Below the knee, a robot's middle leg is one rigid link in the shape of a fly's tibia and tarsus. Datum: knee axis at the servo's mid-depth (mm).
- Knee servo: horn on one side, free-turning idler on the other, faces 42 apart, 22 in diameter. M2 threads on a 16 circle every 45°, hubs 8 in diameter. The link must slide on with both fitted.
- The case's corners pass 19.3 from the axis, within 15 each side of mid-depth.
- The tibia runs 97.85 down from the axis, then the tarsus bends outward by 40° and ends 100 further on.
- The last 15 of that length is a separate foot tip, 15 in diameter. Its M4 stud stands 5.5 out.
- Loads: 21 N at the tip, 2.5 N m from the servo at stall.
- Four a year; low mass.

A fork holds horn and idler, but only the horn drives. Its 3 mm cheek takes the full 2.5 N m through three M2 screws on an 8 mm radius. None fits above the axis, where the fork ends after 4 mm, so their common centre lies 2.7 mm below it, and the two beside the hub take the most: 124 N each, or 21 MPa in the nylon. The holes are drilled after printing, so that all three share.

The throat lies 20 mm from the axis, 0.7 mm clear of the case's corners. Gussets 4.5 × 8 mm with 3 mm radii stiffen the cheeks where they meet the bridge. With their radii they start 11.2 mm from the axis, just outside the 11 mm rim of the horn.

The shin is 15 mm square with an 8 mm square core. At stall it bears 2,500 / 517 mm³ = 5 MPa, so the core saves mass at little cost. The tarsus blends from the square to the tip's 15 mm round and ends in a brass M4 insert. A small spur stands inside the bend.

PA12 powder printing makes it all in one piece, on its side, with the layers along both segments.

The part in CadQuery (millimetres):

```python
"""Middle tibia."""

import math
import cadquery as cq

TIBIA = 97.85
TARSUS = 100  # from the bend to the end of the tip
TARSUS_BEND = 40
HORN, FACE, CIRCLE, HUB = 22, 21, 16, 8  # MX-28
PLAY = 0.3
FORK_FIT = 0  # line to line over horn and idler: a fork springs by what the print scatters, and its screws don't pull on the servo's bearings
FORK_RAMP = (2.5, 0.6)  # inside its mouth: length and depth
HORN_GRIP = 3
FITTED_M2 = 2.1
HORN_SCREWS = (45, 135, 225, 315)
FORK_SCREWS = (-90, 0, 90)  # from the line of the link
FORK_BACK = 4  # a fork plate ends this far behind its axis
SHIN, SHIN_CORE, SHIN_HEEL = 15, 8, 14
KNEE_HALF, KNEE_WAIST, KNEE_THROAT, KNEE_BRIDGE = 12, 8, 20, 7
KNEE_GUSSET, KNEE_BLEND = (4.5, 8), 3  # inside each cheek, as the one on the horn carries all the torque: width and height, and the radius at both ends
SPUR, SPUR_HEIGHT, SPUR_HOLE, SPUR_PLACE = 5, 4, 2, 9  # the small boss and rib inside the bend
TIP = 15


def polar(radius, angle):
    return radius * math.cos(math.radians(angle)), radius * math.sin(math.radians(angle))


def mirrored(points):
    """Completes half an outline across its first coordinate."""
    return [*points, *[(-u, v) for u, v in reversed(points)]]


def on_tarsus(across, along):
    x, _, z = (bend * cq.Location((across, 0, -along))).toTuple()[0]
    return x, z


bend, half = cq.Location((0, 0, -TIBIA), (0, -TARSUS_BEND, 0)), SHIN / 2
inner, outer, bottom = FACE + FORK_FIT, FACE + FORK_FIT + HORN_GRIP, -KNEE_THROAT - KNEE_BRIDGE
mitre, start, end = half * math.tan(math.radians(TARSUS_BEND / 2)), SHIN / 3, TARSUS - TIP

# knee fork
plate = mirrored([(KNEE_HALF, FORK_BACK), (KNEE_HALF, -KNEE_WAIST), (half, -KNEE_THROAT), (half, bottom)])
yoke = mirrored([(outer, FORK_BACK), (outer, -KNEE_THROAT), (outer - KNEE_BRIDGE, bottom)])
throat = mirrored([(inner, FORK_BACK), (inner, KNEE_GUSSET[1] - KNEE_THROAT), (inner - KNEE_GUSSET[0], -KNEE_THROAT)])
knee = (
    cq.Workplane("XZ").polyline(plate).close().extrude(outer, both=True)
    .edges("|Y").edges(">Z").fillet(2)
    .intersect(cq.Workplane("YZ").polyline(yoke).close().extrude(KNEE_HALF, both=True))
    .cut(
        cq.Workplane("YZ").polyline(throat).close().extrude(KNEE_HALF, both=True)
        .edges("|X").edges("not >Z").fillet(KNEE_BLEND)
    )
)

shin = (
    cq.Workplane("XZ")
    .polyline([
        (half, bottom), (half, mitre - TIBIA), on_tarsus(half, start),
        on_tarsus(-half, start), (-half, -mitre - TIBIA), (-half, bottom),
    ])
    .close()
    .extrude(half, both=True)
    .edges("|Y").edges("<X").edges("<Z").fillet(SHIN_HEEL)
)

# tarsus, along -z from the bend
square = cq.Wire.makePolygon([cq.Vector(*polar(half * math.sqrt(2), angle), -start) for angle in HORN_SCREWS], close=True)
circle = cq.Wire.assembleEdges([
    cq.Edge.makeThreePointArc(*[cq.Vector(*polar(TIP / 2, angle + turn), -end) for turn in (0, 45, 90)])
    for angle in HORN_SCREWS
])
tarsus = (
    cq.Workplane(obj=cq.Solid.makeLoft([square, circle], True))
    # seat of the M4 heat-set insert, of the slim kind with a 5 mm body
    .faces("<Z").workplane().cskHole(5, 5.6, 90, depth=7.5)
    # spur inside the bend
    .union(cq.Workplane("YZ", origin=(0, 0, -SPUR_PLACE)).circle(SPUR / 2).extrude(half + SPUR_HEIGHT))
)
rib = (
    cq.Workplane("XZ")
    .polyline([
        (0, SHIN / 2 - TIBIA), (half, SHIN * 0.6 - TIBIA),
        on_tarsus(half + SPUR_HEIGHT - 0.5, SPUR_PLACE - 1), on_tarsus(0, SPUR_PLACE - 1),
    ])
    .close()
    .extrude(1.5, both=True)
)
spur_hole = cq.Workplane("YZ", origin=(half, 0, -SPUR_PLACE)).circle(SPUR_HOLE / 2).extrude(SHIN - half)
core = cq.Workplane("XY", origin=(0, 0, -KNEE_THROAT)).rect(SHIN_CORE, SHIN_CORE).extrude(-(TIBIA - SHIN - KNEE_THROAT))

# the open notch by which the fork slides over horn hub and idler cap, and stops on them
hub = (HUB + PLAY) / 2
notch = (
    cq.Workplane("XZ")
    .polyline(mirrored([(hub, 0), (hub, FORK_BACK - 1), (hub + 2, FORK_BACK + 1)]))
    .close()
    .extrude(outer, both=True)
    .union(cq.Workplane("XZ").circle(hub).extrude(outer, both=True))
)
knee_holes = (
    cq.Workplane("XZ")
    .pushPoints([polar(CIRCLE / 2, angle - 90) for angle in FORK_SCREWS])
    .circle(FITTED_M2 / 2)
    .extrude(outer, both=True)
)

link = (
    knee.union(shin)
    .union(tarsus.val().moved(bend))
    .union(rib)
    .cut(spur_hole.val().moved(bend))
    .cut(core)
    .cut(notch)
    .cut(knee_holes)
)

# a ramp inside each cheek, curved like the rim of the horn that springs it open
(length, depth), rim = FORK_RAMP, HORN / 2
centre = FORK_BACK - length + math.sqrt(rim ** 2 - hub ** 2)
for way in (-1, 1):
    link = link.cut(cq.Solid.makeCone(rim, rim - length, depth, cq.Vector(0, way * inner, centre), cq.Vector(0, way, 0)))

result = link
```
